Where a pipe mill closes and presses the lock seam, the lower roll sits on the free end of a driven shaft. Design that shaft. Its roll is pressed with 2.5 kN, and the less it gives, the better the seam gap holds.

Along the axis from the roll's middle:
- roll: −46 to 46, bore 32, hub 54 in diameter, keyway 10 wide
- bearing 6009 (45 × 75 × 16), outer face at 134
- bearing 6207 (35 × 72 × 17), outer face at 376; its inner ring is 46.8 in diameter at the face
- gear: hub 376 to 442; double sprocket: 442 to 512; both bore 32, keyway 10 wide
- ring nuts M30 × 1.5, 12 wide, outside roll and sprocket

Both bearings are pressed on from their own ends. The roll must come off without disturbing them.

At the worst pass one chain pulls with 7.2 kN at 496, another the opposite way with 6.7 kN at 458. Speed is 55 rpm, 2,000 hours a year. Loads are estimates. Quantity: 80 a year.

Stiffness at the roll end comes first. I keep the shaft 44.5 mm thick right up to the roll, which sits against its shoulder. A 32 mm seat carried back to the bearing would bend nearly four times as much over that length. At the bearing's middle the stress is 2,500 × 142 / 8,600 = 41 MPa. The neck is 0.5 mm under the bearing's bore, so the ring slides over it, and a short taper leads it onto its ground seat.

Between the bearings the shaft is 50 mm thick, to give the 6009 a shoulder. It drops to 45 mm for the last 10 mm before the 6207, since 50 mm would overlap that bearing's seal.

One key seat, 110 mm long, serves gear and sprocket. It is the weakest place: the chains bend it with about 303,000 N mm, and over 2,640 mm³ that is 115 MPa. This is less than half the yield strength of C45, about 300 MPa, but at 6.6 million turns a year fatigue decides. Smooth C45 of this thickness and finish bears about 210 MPa in reversed bending. The milled key seat about doubles the 94 MPa of the full 32 mm section, to 190 MPa, and a margin of 1.1 is too little on estimated loads. Before the shaft is made, its steel must change from C45 to 42CrMo4, quenched and tempered. That bears about 285 MPa, a margin of 1.5, with the same sizes and stiffness. As the bending reverses every turn, the reliefs at all bearing and hub shoulders are blended with R0.8.

The shaft is turned from bar and its seats are ground.

The part in FreeCAD (millimetres):

```python
"""Seam lower shaft."""

import math

import FreeCAD as App
import Part
from FreeCAD import Vector

K5 = 0.011
SLIP = 0.02
UNDERCUT_W, UNDERCUT_DEPTH, THREAD_RELIEF = 3, 0.3, 1.15  # at ground shoulders, and where threads run out
BENDING_R = 0.8  # their blend where the shaft is bent
RISER_X = (130, 380)
MILL_BEARING = (35, 72, 17)
BEARING_LIP = 4
RING_X = (RISER_X[0] + BEARING_LIP, RISER_X[1] - BEARING_LIP)  # outer faces of a shaft's bearings
SHAFT_D, SEAT_D, SHAFT_THREAD, THREAD_L = 45, 32, 30, 16
SLIP_SEAT_D = SEAT_D - SLIP  # rolls, gears and sprockets slide on
SEAM_BEARING, SEAM_SHAFT_D, SEAM_NECK_D = (45, 75, 16), 50, 44.5  # 6009, the shaft behind it and the neck before it, for a seaming force of 2.5 kN
KEY_W = 10
KEY_L = 32
KEY_SUNK = 5
NARROW_ROLL = 92
SPROCKET_X = 442
SPROCKET_W = 70
LEAD, SHOULDER = 1.5, 0.5  # chamfers at the ends and at each step
X, Z = Vector(1, 0, 0), Vector(0, 0, 1)


def turned(points):
    """Revolves an outline of (place along the axis, radius) about X. (u, v, "arc") is a point on an arc between its neighbours."""
    edges = []
    for k, p in enumerate(points):
        q, after = points[(k + 1) % len(points)], points[(k + 2) % len(points)]
        if q[-1] == "arc":
            edges.append(Part.Arc(Vector(*p[:2]), Vector(*q[:2]), Vector(*after[:2])).toShape())
        elif p[-1] != "arc":
            edges.append(Part.LineSegment(Vector(*p[:2]), Vector(*q[:2])).toShape())
    return Part.Face(Part.Wire(edges)).revolve(Vector(0, 0, 0), X, 360)


def corner(d, x, side):
    """The chamfered edge of the larger diameter d at a step, whose smaller diameter is on one side (-1 or 1)."""
    points = [(x - side * SHOULDER, d / 2), (x, d / 2 - SHOULDER)]
    return points if side > 0 else points[::-1]


def undercut(d, shoulder, side, depth=UNDERCUT_DEPTH, r=0):
    """A groove in the diameter d, on one side (-1 or 1) of a shoulder, to which a radius r blends it."""
    floor, edge = d / 2 - depth, shoulder + side * (UNDERCUT_W + r)
    if r:
        bulge = r * (1 - math.sqrt(0.5))
        points = [(shoulder, floor + r), (shoulder + side * bulge, floor + bulge, "arc"), (shoulder + side * r, floor)]
    else:
        points = [(shoulder, floor)]
    points += [(edge, floor), (edge, d / 2)]
    return points if side > 0 else points[::-1]


def slot(x, d, width, length):
    """A round-ended keyway, sunk from the top of the diameter d."""
    r, a, z = width / 2, (length - width) / 2, d / 2
    outline = Part.Wire([
        Part.LineSegment(Vector(x - a, -r, z), Vector(x + a, -r, z)).toShape(),
        Part.Arc(Vector(x + a, -r, z), Vector(x + a + r, 0, z), Vector(x + a, r, z)).toShape(),
        Part.LineSegment(Vector(x + a, r, z), Vector(x - a, r, z)).toShape(),
        Part.Arc(Vector(x - a, r, z), Vector(x - a - r, 0, z), Vector(x - a, -r, z)).toShape(),
    ])
    return Part.Face(outline).extrude(Z * -KEY_SUNK)


ROLL_KEY = (0, SEAT_D, KEY_W, KEY_L)
LONG_KEY = (450, SEAT_D, KEY_W, 110)
roll_w = NARROW_ROLL
drive_end = SPROCKET_X + SPROCKET_W
keys = (ROLL_KEY, LONG_KEY)

start, end = -roll_w / 2 - THREAD_L, drive_end + THREAD_L
seat_end = roll_w / 2
nose = [(SHAFT_THREAD, 1 - roll_w / 2), (SLIP_SEAT_D, seat_end), (SEAM_BEARING[0] + K5, RING_X[0] + SEAM_BEARING[2])]  # (diameter, its shoulder)
tail = [(MILL_BEARING[0] + K5, RING_X[1] - MILL_BEARING[2]), (SLIP_SEAT_D, RING_X[1] - 0.5), (SHAFT_THREAD, drive_end - 0.5)]
collar_x = tail[0][1] - 10

shaft = turned([
    (start, 0),
    (start, SHAFT_THREAD / 2 - LEAD),
    (start + LEAD, SHAFT_THREAD / 2),
    *undercut(*nose[0], -1, THREAD_RELIEF),
    *corner(nose[1][0], nose[0][1], -1),
    *undercut(*nose[1], -1, r=BENDING_R),
    *corner(nose[2][0], nose[1][1], -1),
    *undercut(*nose[2], -1, r=BENDING_R),
    *corner(SEAM_SHAFT_D, nose[2][1], -1),
    *corner(SEAM_SHAFT_D, collar_x, 1),
    (collar_x, SHAFT_D / 2),
    *corner(SHAFT_D, tail[0][1], 1),
    *undercut(*tail[0], 1, r=BENDING_R),
    *corner(tail[0][0], tail[1][1], 1),
    *undercut(*tail[1], 1, r=BENDING_R),
    *corner(tail[1][0], tail[2][1], 1),
    *undercut(*tail[2], 1, THREAD_RELIEF),
    (end - LEAD, SHAFT_THREAD / 2),
    (end, SHAFT_THREAD / 2 - LEAD),
    (end, 0),
])

# the bearing passes over the neck, and a taper leads it onto its seat
neck = SEAM_NECK_D / 2
shaft = shaft.cut(turned([(seat_end, neck), (RING_X[0] - 2, neck), (RING_X[0] + 2, neck + 0.6), (seat_end, neck + 0.6)]))

for x, d, key_width, length in keys:
    shaft = shaft.cut(slot(x, d, key_width, length))

result = shaft
Part.show(result)
```
